A folding pull-up bar hangs on two level arms. This bracket joins one arm to its wall plate and lets it swing.

- Datum: the plate's flat front face. The pivot axis is horizontal, 80 mm in front of it.
- The arm is 40 mm wide and 80 mm high and ends 17 mm behind the pivot. It swings from 84 degrees below level to 89 above.
- The arm turns on a steel sleeve, 15 mm outside and 40.6 mm long. An M10 bolt must clamp the bracket on the sleeve's ends.
- Load, with a margin of 1.5: 2.8 kN straight away from the plate.
- Two anchor bolts with 16 mm washers sit on the plate 42.5 mm to each side of centre, 22.5 mm above the pivot. Leave room for a 13 mm socket.
- Damp garages. 40,000 a year.

The load is a straight pull on a pivot that stands well off the plate, so a U of pressed strip suits it: web against the plate, one cheek on each side of the arm. I use 3 mm S235, formed in a progressive die, then welded to the plate and powder coated.

The cheeks are 41 mm apart. That lets the 40.6 mm sleeve slip in after coating, and the bolt then draws the cheeks onto it.

Each cheek is 60 mm high at the plate, for a long weld, and tapers to a round nose of 20 mm radius about the 10.5 mm hole. The section beside the hole sees 2,800 / (2 × 3 × 29.5) = 16 MPa.

The U is 47 mm wide outside, which leaves 11 mm to each anchor washer for the socket. The inner bend radius is 3 mm, one thickness. A 6 mm hole in the web locates the piece in the die and in the welding fixture.

The model, in CadQuery:

```python
"""Arm clevis. The plate's front face is z = 0 and z points away from it; x points up, and the pivot axis runs along y."""

from math import acos, atan2, hypot, sin
import cadquery as cq

M10_HOLE = 10.5
PLATE_T = 5
ARM_W = 40
ARM_Y = -85
SHEET_T, SIDE_PLAY = 3, 0.5
BEND_R = 3  # the least for this strip
PILOT_D = 6  # locates the pressing in the die and in the welding fixture
ARM_CLEVIS_H, ARM_CLEVIS_NOSE = 60, 20
BEND_END = SHEET_T + BEND_R
ARM_GAP = ARM_W + 2 * SIDE_PLAY
ARM_CLEVIS_REACH = -ARM_Y - PLATE_T


def clevis_taper(height, reach, nose):
    """The angle, in radians, at which a cheek narrows from the bend to its round nose."""
    return acos(nose / hypot(height / 2, reach - BEND_END)) - atan2(reach - BEND_END, height / 2)


def clevis_cheek(height, reach, nose):
    """Corners (x, z) of a tapered cheek."""
    apex = reach + nose / sin(clevis_taper(height, reach, nose))
    return [(height / 2, 0), (height / 2, BEND_END), (0, apex), (-height / 2, BEND_END), (-height / 2, 0)]


gap = ARM_GAP
cheek = clevis_cheek(ARM_CLEVIS_H, ARM_CLEVIS_REACH, ARM_CLEVIS_NOSE)
reach = ARM_CLEVIS_REACH

size = 3 * max(z for _, z in cheek)
outside = (
    cq.Workplane("XY")
    .box(size, gap + 2 * SHEET_T, size, centered=(True, True, False))
    .edges("|X")
    .fillet(BEND_END)
)
inside = (
    cq.Workplane("XY", origin=(0, 0, SHEET_T))
    .box(size, gap, size - 2 * SHEET_T, centered=(True, True, False))
    .edges("|X")
    .fillet(BEND_R)
)
arm_hole = cq.Workplane("XZ").center(0, reach).circle(M10_HOLE / 2).extrude(gap, both=True)

bracket = (
    cq.Workplane("XZ")
    .polyline(cheek)
    .close()
    .extrude(gap, both=True)
    .edges(">Z")
    .fillet(ARM_CLEVIS_NOSE)
    .cut(arm_hole)
    .intersect(outside.cut(inside))
    .faces("<Z")
    .workplane(origin=(0, 0, 0))
    .hole(PILOT_D)
)

result = bracket
```
